Design the fixed foot under a turning camera head. Heights are from the mounting plate, positions from the pan axis.

- Plate: M6 threads on a 128 mm square, 4 mm dowels at (±48, 0) standing 5 mm proud, a 70 mm opening.
- Fixed spindle: its 60 mm foot stands at 6 mm, with a 27.96 mm pilot 4 mm long below it and four M4 threads on a 50 mm circle. Its screws come from below.
- Slip ring: 22 mm body, 44.5 mm flange against the underside, three M3 screws on 35 mm.
- Rotor: its underside turns at 41 mm. A rain skirt of 140 mm bore hangs to 37 mm. Its hub, with a 70 mm seal sleeve, reaches down to 14 mm and runs in a 70 × 90 × 10 lip seal.
- Four rotor screws at (±24, ±52) need a key from below.

Shocks tip the head with 30 N m. Rain must reach neither the spindle nor the plate's opening. Sixty a year.

Seal, spindle and plate all locate on this piece, so I mill it from 6061-T6 plate: flange and holes from below, drum and seats from above. It is powder-coated with the fits masked.

The flange is 166 mm square and 10 mm thick, with the M6 heads sunk 4 mm. The drum is 138 mm across and 40 mm high. It stands 3 mm up inside the rain skirt with 1 mm all round, and 1 mm under the rotor. The lip seal sits in a 90 mm seat at its mouth; below, an 80 mm bore clears the hub by 5 mm.

The 6 mm floor has a 28 mm pilot hole and sunk holes for the spindle's screws. A 30 N m shock straight ahead or sideways puts about 30,000 / (4 × 17.7) = 424 N on each M4. The worst one tips the head straight away from a single screw, and puts 30,000 / (2 × 25) = 600 N on it.

Underneath, a groove 1.2 mm deep squeezes a 1.5 mm O-ring by a fifth. The 4.1 mm dowel holes let the base turn only about 0.06 degrees either way. Four 8 mm holes pass the key. The plate covers them, so the base must be unscrewed and lifted off it first.

The model, in CadQuery:

```python
"""Head base."""

import math
import cadquery as cq

SIDES = (-1, 1)
LEAD_IN = 0.5  # chamfer at shaft ends and bore mouths
CORD, GLAND = 1.5, (2, 1.2)  # every O-ring's cord; the width and depth of its groove
CLEAR = {1.6: 1.8, 2: 2.4, 3: 3.4, 4: 4.5, 5: 5.5, 6: 6.6, 8: 9}  # ISO 273 medium
SUNK_HEAD = 2.24  # ISO 10642 head, in diameters


def sin(a): return math.sin(math.radians(a))


def cos(a): return math.cos(math.radians(a))


def polar(r, a): return r * cos(a), r * sin(a)


def ring_of(d, n, first=0): return [polar(d / 2, first + 360 * k / n) for k in range(n)]


def grid(w, h): return [(i * w / 2, j * h / 2) for i in SIDES for j in SIDES]


FLANGE, FLANGE_R, FLANGE_T, FLANGE_BOLTS, FLANGE_SINK = 166, 18, 10, grid(128, 128), (11, 4)
BASE_D, BASE_H, BASE_BLEND = 138, 40, 4
BASE_FLOOR, BASE_BORE, BASE_PILOT, PAN_SEAL = 6, 80, 28, (70, 90, 10)
SPINDLE_BOLTS, SLIP_RING_BOLTS = ring_of(50, 4, 45), ring_of(35, 3, 90)
BASE_DOWELS = [(-48, 0), (48, 0)]
BASE_DOWEL_HOLE = (4.1, 7)
O_RINGS = {"Base": 80, "Neck": 124, "Cartridge": 45, "Pod": 18, "Antenna": 17}  # bores
KEY_HOLE = 8  # for the key to the rotor's four screws
PILLARS = grid(48, 104)


def face_groove(ring, depth):
    middle, half = (O_RINGS[ring] + CORD) / 2, GLAND[0] / 2
    return cq.Workplane("XY").circle(middle + half).circle(middle - half).extrude(depth)


# Flange and body
base = (
    cq.Workplane("XY")
    .box(FLANGE, FLANGE, FLANGE_T, centered=(True, True, False))
    .edges("|Z").fillet(FLANGE_R)
    .faces(">Z").workplane(origin=(0, 0, 0))
    .pushPoints(FLANGE_BOLTS)
    .cboreHole(CLEAR[6], *FLANGE_SINK)
    .faces(">Z").workplane(origin=(0, 0, 0))
    .circle(BASE_D / 2).extrude(BASE_H - FLANGE_T)
    .edges(cq.selectors.RadiusNthSelector(-1)).edges("<Z").fillet(BASE_BLEND)
)

# Pilot, bore and pan seat
pilot_r, seat_r = BASE_PILOT / 2, PAN_SEAL[1] / 2
seat_z = BASE_H - PAN_SEAL[2]
bore = (
    cq.Workplane("XZ")
    .polyline([
        (0, 0),
        (pilot_r, 0),
        (pilot_r, BASE_FLOOR - LEAD_IN),
        (pilot_r + LEAD_IN, BASE_FLOOR),
        (BASE_BORE / 2, BASE_FLOOR),
        (BASE_BORE / 2, seat_z),
        (seat_r, seat_z),
        (seat_r, BASE_H - LEAD_IN),
        (seat_r + LEAD_IN, BASE_H),
        (0, BASE_H),
    ])
    .close()
    .revolve(360, (0, 0, 0), (0, 1, 0))
)
base = base.cut(bore)

# Holes from underneath
base = (
    base.faces("<Z").workplane(origin=(0, 0, 0))
    .pushPoints(SPINDLE_BOLTS)
    .cskHole(CLEAR[4], SUNK_HEAD * 4 + 0.2, 90, depth=BASE_FLOOR)
    .faces("<Z").workplane(origin=(0, 0, 0))
    .pushPoints(PILLARS)
    .hole(KEY_HOLE)
    .faces("<Z").workplane(origin=(0, 0, 0))
    .pushPoints(BASE_DOWELS)
    .hole(*BASE_DOWEL_HOLE)
)

slip_ring_holes = cq.Workplane("XY").pushPoints(SLIP_RING_BOLTS).circle(3 / 2).extrude(BASE_FLOOR)
base = base.cut(slip_ring_holes).cut(face_groove("Base", GLAND[1]))

result = base
```
